Under each beam of a bag gripper, this piece gives a guide block its seat. The beam is S235 tube, 40 mm wide and 70 high with a 3 mm wall and 6 mm outside corner radii; taking the middle of its underside as datum, the block needs a flat face no more than 12 mm lower and two M8 threads 10 mm to either side along the beam, where the tube has clearance holes for the screw tips. The block pulls down with 770 N acting 78 mm to one side of the beam's centre line, once per bag for five million bags, and 48 pads are needed a year.

The pull makes 770 × 78 = 60 N m, which would bend the tube's 3 mm floor if it entered in the middle. Between its corner radii the floor is flat over only 28 mm. I make the pad 36 mm wide, so it reaches 4 mm under each rounded corner. The welds fill the flares there and lead the moment into the side walls.

S235 welds readily to the beam. The outline, 50 × 36 mm with 4 mm corners, is laser-cut from 8 mm plate. That thickness gives each M8 screw one diameter of thread and stays inside the 12 mm allowed. The holes are tapped after welding, so heat and spatter cannot spoil the threads.

CAD program (FreeCAD, mm):

```python
"""Bearing pad. The origin is the middle of its lower face, 8 mm below the beam's underside, and x runs along the beam. It reaches under both corners of the beam; its welds fill the flares there, and lead the guide block's moment into the side walls."""

import FreeCAD as App
import Part
from FreeCAD import Vector

UP = Vector(0, 0, 1)
BOTH = (-1, 1)
PAD_L, PAD_W, PAD_T = 50, 36, 8
BLOCK_SCREW_X = 10


def tapped_through(at, way, d, depth):
    return Part.makeCylinder(d / 2, depth, at, way)


PAD_HOLES = [tapped_through(Vector(a * BLOCK_SCREW_X, 0, 0), UP, 8, PAD_T) for a in BOTH]

pad = Part.makeBox(PAD_L, PAD_W, PAD_T, Vector(-PAD_L / 2, -PAD_W / 2, 0))
pad = pad.makeFillet(4, [e for e in pad.Edges if e.BoundBox.ZLength > PAD_T / 2])
pad = pad.cut(PAD_HOLES)

result = pad
Part.show(result)
```
